A desk-top hot-air engine gives power only in pulses, and its wheel must carry it through the rest of each turn.

- Hub: an 11.95 mm spigot with a flat 5.45 mm from its centre, and a 19 mm shoulder in front, against which the wheel is glued.
- A fixed column stands 3 mm behind the shoulder's face. Keep at least 1 mm clear of it.
- Moment of inertia: at least 1.5 × 10⁻⁵ kg·m², enough at 120 turns a minute to lift the piston and its link several times over.
- Diameter: no more than 89 mm, since the axle lies 100.1 mm above the table and the engine may stand 145 mm high.
- Mass: under 30 g, since the shaft is only 3 mm thick and runs in dry bearings.
- The drive behind must stay visible. The wheel is the first thing a buyer sees.
- It must run true and balanced without adjustment.
- 20,000 a year.

Inertia for little mass means metal at the rim. I blank the wheel from 1 mm stainless 304 sheet, 86.5 mm across with a 6 mm rim. The rim alone weighs 12 g and gives ½ × 0.012 kg × (0.0433² + 0.0373²) m² = 2.0 × 10⁻⁵ kg·m², above the target. The thin sheet also leaves 2 mm to the column.

Six curved spokes join the rim to a solid centre of 20 mm, which covers the hub's shoulder. The windows between them keep the drive in view and save weight. Their corners are rounded, from 0.5 mm at the centre to 3.5 mm at the rim, which spares the punches.

The bore is 12 mm with a flat 5.5 mm from the centre, 0.05 mm more than the spigot on each, for glue. A compound die cuts bore, windows and rim in one stroke. They are therefore true to each other and the wheel needs no balancing. Tumbling takes off the burrs.

The part in CadQuery (millimetres):

```python
"""Flywheel."""

import math

import cadquery as cq

WHEEL_D, WHEEL_T, WHEEL_RIM, WHEEL_CENTRE_D = 86.5, 1, 6, 20
WHEEL_BORE, WHEEL_FLAT = 12, 5.5  # driven by the flat on the hub's boss
SPOKES, SPOKE_R = 6, 32.3
SPOKE_BACK, SPOKE_FRONT = (33, 10), (34.2, -35.5)  # centres of a window's two arcs: radius, angle
WINDOW_CORNERS = (0.5, 2, 3.5)  # radii, both at the centre and two at the rim


def spoke_disc(radius, angle):
    return cq.Workplane("XY").polarArray(radius, angle, 360, 1).circle(SPOKE_R).extrude(WHEEL_T)


def wheel_window():
    centre, rim_back, rim_front = WINDOW_CORNERS
    window = (
        cq.Workplane("XY")
        .circle(WHEEL_D / 2 - WHEEL_RIM)
        .circle(WHEEL_CENTRE_D / 2)
        .extrude(WHEEL_T)
        .intersect(spoke_disc(*SPOKE_FRONT))
        .cut(spoke_disc(*SPOKE_BACK))
    )
    window = (
        window.edges("|Z")
        .filter(lambda e: e.Center().Length < WHEEL_CENTRE_D / 2 + 1)
        .fillet(centre)
    )
    window = window.edges("|Z").edges(">X").fillet(rim_back)
    return window.edges("|Z").edges("<Y").fillet(rim_front)


window = wheel_window()
wheel = cq.Workplane("XY").circle(WHEEL_D / 2).extrude(WHEEL_T)
for i in range(SPOKES):
    wheel = wheel.cut(window.rotate((0, 0, 0), (0, 0, 1), i * 360 / SPOKES))

flat_x = math.sqrt((WHEEL_BORE / 2) ** 2 - WHEEL_FLAT**2)
bore = (
    cq.Workplane("XY")
    .moveTo(-flat_x, WHEEL_FLAT)
    .threePointArc((0, -WHEEL_BORE / 2), (flat_x, WHEEL_FLAT))
    .close()
    .extrude(WHEEL_T)
)

result = wheel.cut(bore)
```
